- Stiffens the plastic-lined head of a diaphragm pump; the liner is moulded round it.
- Datum: the diaphragm's seat, heights outward along the axis.
- Finished chamber: about 80 mm across at 1.7 mm height, narrowing to 58 at 5.2, straight up to 7.95, coned to 51 at 10.65, then domed to 11.75 at the axis.
- Outside: fits a 92.2 mm recess up to 3 mm and a 92.4 mm bore above it. At 8 mm height four ribs of the housing cover press on the rim, outside 43 mm radius.
- Valves 18 mm either side of the axis. One feeds the chamber through two 4 mm holes, 11 mm apart; the other takes gas out through a 6 mm hole. All are lined.
- A port insert presses on the liner's back, 18 mm high, with about 1.6 kN from its squeezed rubber cushion. This adds to the load below.
- Load: 1 bar over the chamber, about 490 N, at up to 60 °C.
- 3,000 a year.

The liner alone would bow under 490 N and use up the chamber's clearance. A metal back has to follow the chamber closely, and that shape suits die casting in A380.

The hollow stands 1.2 to 2 mm off the finished chamber to leave room for plastic. At the axis 2.15 mm of metal remains below the flat back, at 15.2 mm. Vacuum and port insert together press with about 2.1 kN. Taken as a clamped disc 56 mm across and 2.15 mm thick, this roof bends about 0.12 mm, of 0.3 mm clearance. It sees about 70 MPa at the middle and roughly twice that beside the holes; A380 yields near 160 MPa.

The rim is 92 mm across with a step at 8 mm, so the cover's ribs press on aluminium and not on plastic that creeps.

Vacuum pulls the liner inward. Twenty-eight holes anchor it, 4 mm at the back and narrowing toward the chamber, so each plug wedges when pulled. The valve passages get a 19 mm and a 10.5 mm hole, which leaves plastic all round the gas. Every hole tapers 4°, and the casting leaves its die with one parting. Tumbling finishes it.

The model, in CadQuery:

```python
"""Head core."""

from math import atan2, cos, radians, sin, tan
import cadquery as cq

THROW = 4
DIAPHRAGM_T = 2
PINCH = 1.7
HEAD_D = 92
STEP_D = 85
STEP_Z = 8
LINER_T = 2
BACK_Z = 15.2
CHAMBER_R = 39.5
CLAMP_R = 25.5
FLARE_W = 3
DISC_R = CLAMP_R + FLARE_W
DISC_RIM = 2
DOME_R = 25.5
DISC_EDGE = 4.4
DISC_H = 5.6
TOP_GAP = 0.3
LIFTED = (PINCH + DIAPHRAGM_T) / 2 + THROW + TOP_GAP
SLIT_D = 16
SEAT_HOLE = 6
PORT_X = 18


def turned(*outline):
    """A solid of revolution about z from (radius, height) corners."""
    return cq.Workplane("XZ").polyline(outline).close().revolve(360, (0, 0, 0), (0, 1, 0))


def domed(height, *outline):
    """The same, closed by a spherical dome from the last corner to the axis."""
    r, z = outline[-1]
    half = atan2(height - z, r)
    dome_r = r / sin(2 * half)
    middle = (dome_r * sin(half), height - dome_r * (1 - cos(half)))
    return (
        cq.Workplane("XZ")
        .moveTo(0, height)
        .polyline(outline, includeCurrent=True)
        .threePointArc(middle, (0, height))
        .close()
        .revolve(360, (0, 0, 0), (0, 1, 0))
    )


def tapered(d, start, end, draft):
    """A drafted round of diameter d at height start, narrowing toward end."""
    return turned((0, start), (d / 2, start), (d / 2 - abs(end - start) * tan(radians(draft)), end), (0, end))


def core_hollow():
    face, lifted = PINCH + LINER_T, LIFTED + 1.3
    return domed(
        lifted + DISC_H,
        (0, face),
        (CHAMBER_R + 0.5, face),
        (DISC_R + 2.2, face + 2.6),
        (DISC_R + 1.7, lifted + DISC_RIM - 0.6),
        (DOME_R + 0.7, lifted + DISC_EDGE),
    )


rim, step, face = HEAD_D / 2, STEP_D / 2, PINCH + LINER_T
plan = cq.Workplane("XY")
rivets = [plan.rarray(12, 14, 2, 2), plan.rarray(14, 42, 2, 2), plan.polarArray(36, 9, 360, 20)]

core = turned(
    (0, face),
    (rim, face),
    (rim, face + 2.8),
    (rim - 0.15, STEP_Z),
    (step, STEP_Z),
    (step - 0.3, BACK_Z),
    (0, BACK_Z),
).cut(core_hollow())

# lined passages, anchors of the liner
for d, layouts in (
    (SLIT_D + 3, [plan.pushPoints([(-PORT_X, 0)])]),
    (SEAT_HOLE + 4.5, [plan.pushPoints([(PORT_X, 0)])]),
    (4, rivets),
):
    passage = tapered(d, BACK_Z, face, 4).val()
    for places in layouts:
        core = core.cut(places.eachpoint(lambda loc: passage.moved(loc), True))

result = core
```
